A motor's front bearing has to be held against 98 N of thrust in either direction. The bracket's shoulder stops it one way; this piece stops it the other way.

Datum is the bearing's rear face. The outer ring is 35 mm across and stands 0.2 mm proud of the aluminium boss round it. The inner ring, 21.4 mm across, turns at up to 6000 rpm. Four M2.5 screws come from the front through the boss, at 20.5 mm from the axis and 90 degrees apart, and reach 1.3 mm past the datum. Round each, the boss has a recess 4.3 mm across and 1.3 deep.

Potted coils begin 1.9 mm behind the datum, and the motor's tube has a 55.2 mm bore. No tool reaches the rear of the screws once the motor is closed. Make 100,000 a year.

There are only 1.9 mm between bearing and coils, so nuts are out and the threads must be in the piece itself. I stamp a flat ring from galvanised DX51D, 1.52 mm thick, which leaves 0.38 mm to the potting.

In plain sheet these screws would hold by less than three turns of thread. The die therefore draws a collar round each hole, 4 mm across and 1.1 high, and taps it: the screws now fill 2.4 mm, or five turns. The collars point to the bracket and sink into its recesses, so the coil side stays flat.

The bore of 30.4 mm lets the ring bear on the bearing's outer ring and keeps it far from the turning one. Outside it is 47.4 mm, which leaves 1.2 mm of sheet beyond the collars. Thrust comes to 25 N a screw.

CAD program (CadQuery, mm):

```python
"""Bearing retainer. Clamps the front bearing's outer ring on its shoulder; its collars point to the bracket.

z = 0 is the flat coil side and z runs toward the bracket, so the bearing's rear face lies at z = 1.52.
"""

import math
import cadquery as cq

RETAINER = (30.4, 47.4, 1.52)  # bore, outside, sheet
RETAINER_SCREW_R = 20.5
RETAINER_COLLAR = (4, 1.1)  # drawn round each thread: diameter, height
RETAINER_THREAD = RETAINER[2] + RETAINER_COLLAR[1]


def polar(r, angle):
    return r * math.cos(math.radians(angle)), r * math.sin(math.radians(angle))


def pinwheel(x, y):
    return [(x, y), (-y, x), (-x, -y), (y, -x)]


RETAINER_POINTS = pinwheel(*polar(RETAINER_SCREW_R, 45))


def ring(bore, outside, height):
    return cq.Workplane("XY").circle(outside / 2).circle(bore / 2).extrude(height)


retainer = (
    ring(*RETAINER)
    .pushPoints(RETAINER_POINTS)
    .circle(RETAINER_COLLAR[0] / 2)
    .extrude(RETAINER_THREAD)
    .pushPoints(RETAINER_POINTS)
    .circle(2.5 / 2)  # tapped M2.5
    .cutThruAll()
)

result = retainer
```
